The upper front cover of a delivery robot houses its screen and sensors. Positions count from the floor under the middle of the drive axle, with y rearward. Below, at z 701, it meets a panel 440 wide back from y −140, narrowing 6.5° a side to a front at −410 with R50 corners. Behind, at y −115, it meets flat sides and a roof 1,200 high with R35 edges.

The screen shows 256 × 136 mm, tilted 48° from level, its face centred at y −320, z 1,079 under 2.8 mm of foam. A 36 mm camera eye at y −250, z 1,183 lies flush in the same slope, with microphones at x ±58 and ±104. A sensor window 66 high at z 940 wraps round to y −321. A card slot, 93 × 12, is at z 776. Speakers sit on both cheeks at y −208, z 942, each held by three 4.2 mm screws on a 92 mm circle, with its lead through an 8 mm hole. A 22 mm stop button at x −135, y −178 takes 150 N blows through a 60 mm steel washer bonded under the top. Four steel brackets bonded inside the cheeks hold the cover to the frame, and two more carry the screen. 200 a year.

The shape curves both ways, and 200 a year don't pay for an injection tool, so it is vacuum formed from 8 mm ABS sheet, then routed, drilled and painted. The tool has about 0.71 m² of surface over a footprint of 0.255 m², so the sheet thins 2.8 times on average: 8 mm leaves 2.9, close to the 3 mm wall that is drawn, where 3 mm would leave 1.1. How evenly it thins is to be measured on the first shells.

The shell comes off its tool along the robot's length. The narrowing cheeks release by themselves; the top gets 1.2° of fall toward the front. Outer edges of R35 match the roof and keep the sheet from thinning too far; only over the eye is the edge tighter.

The slope starts at z 1,005, which puts its skin 17.8 mm over the screen's face. Foam takes 2.8 and the wall 3, so the recess is 12 deep. Its sides spread 21 mm over that depth; even the lower one then keeps 18° to the pull.

All openings are cut afterwards, so the tool stays plain. Over the eye the slope's top edge is R8 for 48 mm. With R35 the eye's hole runs 13 mm past the flat of the slope; there the skin falls away by up to 2.6 mm, and the eye, sunk 1 mm in the flat, stands about 1 mm proud. Bonding the camera in 1.2 mm deeper would only leave the eye 2.2 mm under the flat. Moving the eye down onto the flat takes a steeper recess and puts it 13.6 mm off its place in the brief. With R8 the skin falls by no more than 0.4 mm at the hole's rim, so the eye lies 0.6 to 1 mm under the skin all round and nowhere proud. The tool's own edge is R5 there, and the bevelled ends of this tighter edge keep over 30° to the pull. How far the sheet thins over it is to be measured on the first shells too. The button's hole has a notch against turning. A 150 N blow shears the wall round the washer with 150/(π × 60 × 3) = 0.3 MPa; how far it bends the top is to be tested.

The model, in build123d:

```python
"""Head."""

from functools import cache
from math import atan2, cos, radians, sin, tan
from build123d import *

HALF_W = 220
FRONT = -410
ROOF = 1200
SHELL_T = 3
SEAM = 1
DRAFT = 1.2  # the least that lets a formed shell off its tool
TAPER = 6.5
TAPER_FROM = -140
FRONT_R = 50
EDGE_R = 35
SEAM_Y = -115
HEAD_Z = 701
BROW_Z, BROW_ANGLE = 1005, 48
SCREEN_AT, SCREEN_W, SCREEN_H, SCREEN_R = 115, 256, 136, 3  # measured up the brow
RECESS_DEPTH, RECESS_BEVEL, RECESS_LEDGE, RECESS_R, RECESS_BLEND = 12, 21, 4, 8, 12
EYE_AT, EYE_D, MIC_D, MIC_X = 239, 36, 10, (-104, -58, 58, 104)
EYE_EDGE_R, EYE_EDGE_W, EYE_EDGE_SUNK = 8, 48, 0.2  # the slope's top edge is tighter over the eye, and a hair under the skin to cross it cleanly
BAND_Z = 940
BAND_H = 66
BAND_END_Y = -321
BAND_R = 5
CARD_Z, CARD_W, CARD_H = 776, 93, 12
POD_Y = -208
POD_Z = 942
POD_PCD = 92
POD_WIRE_D = 8
STOP_AT, STOP_HOLE, STOP_NOTCH_W, STOP_NOTCH_OVER = (-135, -178), 22.3, 3.2, 24.1  # IEC 60947-5-1 panel hole with its locating notch
STOP_NOTCH_AT = (0, STOP_NOTCH_OVER - (STOP_HOLE + STOP_NOTCH_W) / 2)


def outline(*corners):
    """A face through corners (x, y) or (x, y, radius)."""
    points, runs = [Vector(c[0], c[1]) for c in corners], []
    for k, (corner, here) in enumerate(zip(corners, points)):
        back, ahead = (points[k - 1] - here).normalized(), (points[(k + 1) % len(points)] - here).normalized()
        radius, half = corner[2] if len(corner) > 2 else 0, radians(back.get_angle(ahead)) / 2
        reach = radius / tan(half)
        runs.append((here + back * reach, here + (back + ahead).normalized() * (radius / sin(half) - radius), here + ahead * reach) if radius else (here,))
    edges = []
    for run, following in zip(runs, runs[1:] + runs[:1]):
        if len(run) == 3:
            edges.append(Edge.make_three_point_arc(*run))
        if (following[0] - run[-1]).length > 1e-6:
            edges.append(Edge.make_line(run[-1], following[0]))
    face = Face(Wire(edges))
    return face if face.normal_at().Z > 0 else -face


def both_sides(*corners):
    """Corners for x > 0, followed by their mirror images."""
    return [*corners, *((-c[0], *c[1:]) for c in reversed(corners) if c[0])]


def holes(*groups, mode=Mode.SUBTRACT):
    """Circles in the open sketch: each group is a diameter and its spots."""
    for d, spots in groups:
        with Locations(*spots):
            Circle(d / 2, mode=mode)


def level(z):
    return Plane.XY.offset(z)


def front_plane(y):
    """Sketch x and y are the product's x and z; the normal points forward."""
    return Plane.XZ.offset(-y)


def side_plane(x):
    """Sketch x and y are the product's y and z."""
    return Plane.YZ.offset(x)


def half_width(y, inset=0):
    """Of the narrowing front."""
    return HALF_W - inset / cos(radians(TAPER)) - (TAPER_FROM - y) * tan(radians(TAPER))


def cheek(side, y, z):
    """The outer face of the narrowing front at y and z: the normal points out and sketch y up."""
    normal = Vector(side * cos(radians(TAPER)), -sin(radians(TAPER)), 0)
    return Plane((side * half_width(y), y, z), x_dir=Vector(0, 0, 1).cross(normal), z_dir=normal)


def brow(at, depth=0):
    """The sloping brow, at that distance up from its foot."""
    foot = Plane((0, FRONT, BROW_Z), x_dir=(1, 0, 0), z_dir=(0, -sin(radians(BROW_ANGLE)), cos(radians(BROW_ANGLE))))
    return Plane(foot.from_local_coords((0, at, -depth)), x_dir=foot.x_dir, z_dir=foot.z_dir)


def front_corners(inset):
    """The plan of the front, inset from the skin, from the middle outward."""
    return [(half_width(FRONT + inset, inset), FRONT + inset, FRONT_R - inset), (HALF_W - inset, TAPER_FROM + inset * tan(radians(TAPER / 2)))]


def lean(height):
    return height * tan(radians(DRAFT))


def roof_height(y):
    """The head's roof falls by its draft toward the brow."""
    return ROOF - lean(SEAM_Y - y)


def face_plane(x, z):
    return Plane((x, FRONT, z), x_dir=(1, 0, 0), z_dir=(0, -1, 0))


SIDES = (-1, 1)
STOP_PLANE = Plane((*STOP_AT, roof_height(STOP_AT[1])), x_dir=(1, 0, 0), z_dir=(0, -sin(radians(DRAFT)), cos(radians(DRAFT))))
TOOL_RUN = 20  # the tools run on past each trim line


def eye_edge(inset):
    """Fills out the slope's top edge over the eye, which else stands proud there. Its ends are bevelled by 45 degrees."""
    slope, skin, run = brow(EYE_AT), inset + EYE_EDGE_SUNK, 25
    half, out = EYE_EDGE_W / 2 - inset * tan(radians(45 / 2)), slope.z_dir + STOP_PLANE.z_dir
    with BuildPart() as fill:
        with BuildSketch(Plane(slope.origin, x_dir=slope.x_dir, z_dir=slope.z_dir.cross(slope.x_dir))):  # sketch y runs inward
            add(outline(*both_sides((half, skin), (half + run, skin + run))))
        extrude(amount=EYE_D)
        split(bisect_by=STOP_PLANE.offset(-skin), keep=Keep.BOTTOM)
        crest = max(fill.edges().filter_by(Axis.X), key=lambda e: out.dot(e.center()))
        fillet(crest, EYE_EDGE_R - inset)
    return fill.part


@cache
def head_form(inset):
    """The head as a solid, inset from the skin and not yet trimmed."""
    corner, kink = front_corners(EDGE_R)
    back, bottom = SEAM_Y + 2 * TOOL_RUN, HEAD_Z - TOOL_RUN
    with BuildPart() as form:
        with BuildSketch(level(bottom - 2 * TOOL_RUN)):
            add(outline(*both_sides(corner, kink, (kink[0] + lean(back - kink[1]), back))))
        extrude(amount=ROOF - bottom + 2 * TOOL_RUN)
        split(bisect_by=brow(0, EDGE_R), keep=Keep.BOTTOM)
        split(bisect_by=STOP_PLANE.offset(-EDGE_R), keep=Keep.BOTTOM)
        split(bisect_by=Plane((0, FRONT, bottom), z_dir=(0, sin(radians(5)), cos(radians(5)))), keep=Keep.TOP)
        offset(amount=EDGE_R - inset, kind=Kind.ARC)
        floor_w, floor_h = SCREEN_W + 2 * RECESS_LEDGE, SCREEN_H + 2 * RECESS_LEDGE
        spread = inset * tan(atan2(RECESS_DEPTH, RECESS_BEVEL) / 2)
        for depth, grow in ((inset + RECESS_DEPTH, spread), (inset - RECESS_DEPTH, spread + 2 * RECESS_BEVEL)):
            with BuildSketch(brow(SCREEN_AT, depth)):
                RectangleRounded(floor_w + 2 * grow, floor_h + 2 * grow, RECESS_R + grow)
        loft(ruled=True, mode=Mode.SUBTRACT)
        face = brow(SCREEN_AT, inset)
        rim = min((f for f in form.faces().filter_by(GeomType.PLANE) if f.inner_wires()), key=lambda f: abs(face.to_local_coords(f.center()).Z))
        fillet(rim.inner_wires()[0].edges(), RECESS_BLEND - inset)
        add(eye_edge(inset))
    return form.part


with BuildPart() as head:
    add(head_form(0))
    add(head_form(SHELL_T), mode=Mode.SUBTRACT)
    split(bisect_by=front_plane(SEAM_Y - SEAM / 2), keep=Keep.TOP)
    split(bisect_by=level(HEAD_Z + SEAM / 2), keep=Keep.TOP)
    with BuildSketch(brow(0, -5)):
        with Locations((0, SCREEN_AT)):
            RectangleRounded(SCREEN_W, SCREEN_H, SCREEN_R)
        with Locations((0, EYE_AT)):
            Circle(EYE_D / 2)
        with Locations(*((x, EYE_AT) for x in MIC_X)):
            Circle(MIC_D / 2)
    extrude(amount=-RECESS_DEPTH - 10, mode=Mode.SUBTRACT)
    with BuildSketch(side_plane(0)):
        with Locations((FRONT, BAND_Z)):
            RectangleRounded(2 * (BAND_END_Y - FRONT), BAND_H, BAND_R)
    extrude(amount=HALF_W, both=True, mode=Mode.SUBTRACT)
    with BuildSketch(face_plane(0, CARD_Z)):
        SlotOverall(CARD_W, CARD_H)
    extrude(amount=-10, mode=Mode.SUBTRACT)
    with BuildSketch(*(cheek(side, POD_Y, POD_Z) for side in SIDES)):
        Circle(POD_WIRE_D / 2)
        with PolarLocations(POD_PCD / 2, 3, start_angle=90):
            Circle(4.5 / 2)
    extrude(amount=-10, mode=Mode.SUBTRACT)
    with BuildSketch(STOP_PLANE.offset(1)):
        holes((STOP_HOLE, [(0, 0)]), (STOP_NOTCH_W, [STOP_NOTCH_AT]), mode=Mode.ADD)
    extrude(amount=-10, mode=Mode.SUBTRACT)

result = head.part
```
